At the back of a robot joint, over its circuit board, something must steady the turning cable tube and hold two small devices. Angles and radii are from the tube's axis.
- Three M3 standoffs, 8 mm above the board, at radius 38 and 60°, 180° and 300°.
- The tube runs in a thin ball bearing, 25 across and 4 wide. Tube and standoffs may be 0.2 mm out of line.
- Brake solenoid: M16 × 1 thread, at radius 33 and 108°. Its height is set at assembly and then locked by a nut.
- An encoder reader, 8 × 10, is glued underneath at radius 16 and 180°; a lead clamp, 4 × 10, on top at radius 17 and 12°.
- The board's terminals at ±33° and its plugs at ±12° and 152°, radius 37, must be reached from above.
- Loads: a few newtons. 450 a year.

The loads are tiny, so access decides the shape. A full disc would hide the board's terminals and plugs. I make a hub with four arms, cut by laser from 4 mm 6061, then reamed and tapped in a jig and tumbled.

The thickness equals the bearing's width, so the bearing lies flush on both faces. It also gives the solenoid four turns of its 1 mm thread, enough to set its height and lock it.

The hub is 40 across. That leaves a ring 7.5 wide round the bearing, where the reader sits below and the clamp above. The reader is 8 wide and laps 0.5 over the bearing's outer ring, which stands still; its glue must stay on the plate. Three arms 7.5 wide run to the standoffs. The fourth, 22 wide, leaves 3 mm of metal round the M16 thread.

The standoff holes are 3.4, so the plate can shift by 0.2 each way. It centres itself on the tube first, and then the three screws are tightened.

CAD program (FreeCAD, mm):

```python
"""Large rear plate. Carries the cable tube's bearing, the output encoder's reader and the brake solenoid. It centres itself on the tube before its screws are tightened."""

import math
import FreeCAD as App
import Part
from FreeCAD import Vector

CLEARANCE = {3: 3.4, 4: 4.5, 5: 5.5, 6: 6.6, 8: 9}
UP = Vector(0, 0, 1)
tube_r = 11
tube_bearing = (12.5, 4)
pin_r = 33
standoff_r = 38
PIN_ANGLE = 108
SOLENOID_D = 16


def polar(r, angle, z=0):
    return Vector(r * math.cos(math.radians(angle)), r * math.sin(math.radians(angle)), z)


def circle(r, count, z=0, start=0):
    return [polar(r, start + 360 * k / count, z) for k in range(count)]


def arm(length, width, angle, thickness):
    """An arm from the centre of the plate, with a round end."""
    r = width / 2
    profile = Part.Wire([
        Part.LineSegment(Vector(0, -r, 0), Vector(length, -r, 0)).toShape(),
        Part.Arc(Vector(length, -r, 0), Vector(length + r, 0, 0), Vector(length, r, 0)).toShape(),
        Part.LineSegment(Vector(length, r, 0), Vector(0, r, 0)).toShape(),
        Part.LineSegment(Vector(0, r, 0), Vector(0, -r, 0)).toShape(),
    ])
    return Part.Face(profile).extrude(UP * thickness).rotated(Vector(0, 0, 0), UP, angle)


def hole(r, at, depth):
    return Part.makeCylinder(r, depth + 0.6, at - UP * 0.3)


thickness = tube_bearing[1]

# The hub's seam lies under the arm at 180 degrees
hub = Part.makeCylinder(tube_r + 9, thickness).rotated(Vector(0, 0, 0), UP, 180)
arms = [arm(standoff_r, 7.5, angle, thickness) for angle in (60, 180, 300)]
arms.append(arm(pin_r, SOLENOID_D + 6, PIN_ANGLE, thickness))
piece = hub.multiFuse(arms).removeSplitter()

plate_holes = [hole(CLEARANCE[3] / 2, p, thickness) for p in circle(standoff_r, 3, 0, 60)]
plate_seat = hole(tube_bearing[0], Vector(0, 0, 0), thickness)
solenoid_seat = hole(SOLENOID_D / 2, polar(pin_r, PIN_ANGLE), thickness)
piece = piece.cut(plate_holes + [plate_seat, solenoid_seat])

result = piece
Part.show(result)
```
